A benchtop oven needs a wall, 2,000 a year, between control bay and insulated bay, its left face 133 mm from the cabinet's left wall; the insulated vessel slides in from the rear, as near as 138. Back from the front and up from the underside, there is room from 1 to 379 and 1 to 449, but for folds 15 high along the floor's front and rear edges and the roof's rear edge, and the left face carries a heat sink (at 208/75, four 4.2 screws on 36 × 76), a terminal rail (204/292, two 3.5 screws 120 apart) and a lamp supply (90/172, two 89 apart), under 1 kg together. Grommets sit at 312/339 (hole 20), 28/25 and 338/239 (10); bent tubes of 10, 6 and 6 and a capillary, laid in from the rear, cross at 366 back and 210, 135, 385 and 77 up; two rear covers meet 121 from the left wall, with 4.2 screws 6 either side, at 36, 162, 288 and 414 up.

This wall keeps the insulation away from the controls, carries light electrics and backs the joint of two covers. A sheet of DC01 steel, 1 mm thick, does that once its edges are folded; it is laser-cut, bent and powder-coated with the cabinet.

All four flanges point into the control bay. Turned the other way, the rear one would reach 159 from the left wall, into the path of the vessel's insulation at 138. The 12 wide ones would clear the insulation, which stops 15 short of the front and 16.5 short of underside and top, but the lower one would run into the channel that carries the vessel, whose foot lies on the floor from 135 on; the other two point the same way so that the sheet needn't be turned over between bends. The rear flange is 26 wide, from 108 to 134, because it takes the screws of both covers, at 115 and 127; 12 would miss the left cover altogether.

Four notches, 20 high and 27 deep, are open to the rear, so that bent tubes are laid in sideways and needn't be threaded through. They cut the rear flange too, but lie between its screws. The electrics have pilot holes of 3.2 and 2.7, which their tapping screws thread themselves.

CAD program (CadQuery, mm):

```python
"""Partition. Wall between control bay and oven bay, flanged toward the control bay.

x runs from the cabinet's left wall, y from its front, z from the bench, 33 below the cabinet's underside.
"""

import cadquery as cq

DEPTH, HEIGHT = 380, 450
FOOT_H = 33
TOP_Z, MID_Z = FOOT_H + HEIGHT, FOOT_H + HEIGHT / 2
SHEET, BEND_R = 1, 1.5
REAR_Y = DEPTH - SHEET  # the flanges on which the rear covers lie
FLANGE = 15
PILOT = 3.2
SMALL_PILOT = 2.7
PARTITION_X, PARTITION_LIP, PARTITION_REAR_LIP = 133, 12, 26
COVER_SPLIT = 121
REAR_SCREW_Z = [MID_Z + k * 126 for k in (-1.5, -0.5, 0.5, 1.5)]
REAR_SCREWS = [(x, z) for x in (COVER_SPLIT - 6, COVER_SPLIT + 6) for z in REAR_SCREW_Z]
VACUUM_Z, VENT_Z = 246, 166
NOTCH_Z, NOTCH_H, NOTCH_Y = (110, VENT_Z, VACUUM_Z, 422), 20, 352  # the partition's ways for capillary and tubes
SINK_AT = (208, 108)
SINK_FOOT_SPAN = 36
SINK_SCREW_SPAN = 76
DIN_AT = (204, 325)
DIN_SPAN = 120
DRIVER_AT = (90, 205)
DRIVER_SPAN = 89
GROMMET_AT, GROMMET_HOLE = (312, 372), 20
SMALL_GROMMET_AT, PROBE_GROMMET_AT, SMALL_GROMMET_HOLE = (28, 58), (338, 272), 10


def channel(plane, x, low, high, low_lip, high_lip):
    """Section of bent sheet: a web with its outer face at x, and a lip toward -x at each end."""
    r = BEND_R + SHEET
    return (
        plane.moveTo(x - low_lip, low)
        .lineTo(x - r, low)
        .tangentArcPoint((x, low + r), relative=False)
        .lineTo(x, high - r)
        .tangentArcPoint((x - r, high), relative=False)
        .lineTo(x - high_lip, high)
        .lineTo(x - high_lip, high - SHEET)
        .lineTo(x - r, high - SHEET)
        .tangentArcPoint((x - SHEET, high - r), relative=False)
        .lineTo(x - SHEET, low + r)
        .tangentArcPoint((x - r, low + SHEET), relative=False)
        .lineTo(x - low_lip, low + SHEET)
        .close()
    )


def web_holes(points, diameter):
    """Cutters for round holes through the web, at (y, z)."""
    return (
        cq.Workplane("YZ", origin=(PARTITION_X, 0, 0))
        .pushPoints(points)
        .circle(diameter / 2)
        .extrude(SHEET)
    )


def rear_pilots():
    """Pilot holes for the screws of both rear covers."""
    return (
        cq.Workplane("XZ", origin=(0, REAR_Y, 0))
        .pushPoints(REAR_SCREWS)
        .circle(PILOT / 2)
        .extrude(2 * SHEET, both=True)
    )


x, low, high = PARTITION_X + SHEET, FOOT_H + SHEET, TOP_Z - SHEET

plan = channel(
    cq.Workplane("XY", origin=(0, 0, MID_Z)), x, SHEET, REAR_Y, PARTITION_LIP, PARTITION_REAR_LIP
).extrude(HEIGHT / 2 - FLANGE - 1, both=True)
upright = channel(
    cq.Workplane("XZ", origin=(0, REAR_Y / 2, 0)), x, low, high, PARTITION_LIP, PARTITION_LIP
).extrude(REAR_Y / 2 - 5, both=True)

notches = (
    cq.Workplane("YZ", origin=(x, 0, 0))
    .pushPoints([(DEPTH, z) for z in NOTCH_Z])
    .slot2D(2 * (DEPTH - NOTCH_Y), NOTCH_H)
    .extrude(-PARTITION_REAR_LIP)
)

sink_screws = [
    (SINK_AT[0] + i * SINK_FOOT_SPAN / 2, SINK_AT[1] + j * SINK_SCREW_SPAN / 2)
    for i in (-1, 1)
    for j in (-1, 1)
]
small_screws = [
    (y + side * span / 2, z)
    for (y, z), span in ((DRIVER_AT, DRIVER_SPAN), (DIN_AT, DIN_SPAN))
    for side in (-1, 1)
]

wall = (
    plan.union(upright)
    .cut(notches)
    .cut(web_holes(sink_screws, PILOT))
    .cut(web_holes(small_screws, SMALL_PILOT))
    .cut(web_holes([GROMMET_AT], GROMMET_HOLE))
    .cut(web_holes([SMALL_GROMMET_AT, PROBE_GROMMET_AT], SMALL_GROMMET_HOLE))
    .cut(rear_pilots())
)

result = wall
```
